A sliding stainless plate locks the fire hoses to the robot, and a screw actuator moves it by 40 mm. Your part joins the two.

Datum: centre of the actuator rod's end face. The rod is 14 mm thick, runs level across the robot, and has an M8 thread 16 mm deep in its end.

- Sliding plate: 8 mm thick, between 19.5 and 27.5 mm ahead of the datum. Its tab's top edge is 20 mm below the rod's axis; the tab is 30 mm wide along the rod, centred 4 mm beyond the rod's end.
- Hull plate: fixed, 28 mm ahead.
- Keeper plate: fixed, from 7 to 19 mm ahead, with its top 23 mm below the axis.

The actuator pushes 1,200 N, and 1,500 N if it stalls. Water and grit are always present. 40 a year.

The ear is a flat piece of 8 mm 304, laser-cut and welded upright to the tab's rear face. The same steel as the sliding plate welds cleanly and doesn't rust in the wet.

A 9 mm hole takes an M8 screw into the rod's end, with some play for the weld's position. The ear reaches 19.5 mm forward, to the tab's rear face. Its foot ends 20 mm below the rod's axis, so it passes 3 mm above the keeper through the whole stroke. The lower edge slopes up toward the rod, and the upper rear corner is cut off.

The push acts across the ear's thin direction. An ear that stood on top of the low tab would take it 20 mm above its foot: 1,500 N × 20 mm = 30 Nm. Only 7 mm of a 16 mm foot would stand on the tab. The rod's axis also lies 23 mm behind the middle of that strip, so the push would twist it with 1,500 N × 23 mm = 34.5 Nm. Without help from the clamped rod end, that strip would see about 400 MPa in bending and another 400 MPa in shear, together like 800 MPa of pull; the steel yields at about 210 MPa. Fillet welds on both faces would widen it, but even with 5 mm legs about 270 MPa would remain.

So I ask the sliding plate's designer to cut its tab 34 mm taller, up to the ear's top edge, 14 mm above the rod's axis. The ear fits only this taller tab, so the tab must be changed before the ear is made. It is welded to the tab's rear face over its full 34 mm height, with a 4 mm fillet on each side. The fillets stop at the foot, since one under it would foul the keeper. The push now bends the ear at the weld with 1,500 N × 19.5 mm = 29 Nm, across a section 34 mm high and 8 mm thick. That leaves about 80 MPa in the ear and about 130 MPa in the tab. The joint must still be pull-tested at stall force.

CAD program (OpenSCAD, mm):

```openscad
// Latch ear. x points ahead and y up from the rod's axis; z = 0 is the face away from the rod, whose end face lies at z = LUG_T.

$fn = 96;

CLEAR_8 = 9;
HULL_REAR = -970;
BELLY_Z = 250;
BELLY_T = 10;
FLOOR_Z = BELLY_Z + BELLY_T;
GRIP_D = 160;
LATCH_T = 8;
LATCH_GAP = 0.5;
LATCH_TAB = 81;  // height of the ear's foot above PIPE_Z; the tab itself must go 34 higher, to the ear's top edge
RELEASE = [-998, -125, 445];  // the shoulder of the release actuator
LUG_T = 8;
PIPE_Z = FLOOR_Z + GRIP_D / 2 + 4;

// Its front edge is welded to the rear face of the latch plate's tab.
module latch_ear() {
    edge = HULL_REAR - LATCH_GAP - LATCH_T - RELEASE[0];
    drop = RELEASE[2] - PIPE_Z - LATCH_TAB;
    linear_extrude(height = LUG_T)
        difference() {
            polygon([[edge, -drop], [edge, 14], [-8, 14], [-14, 8], [-14, -8], [edge - 16, -drop]]);
            circle(d = CLEAR_8);
        }
}

latch_ear();
```
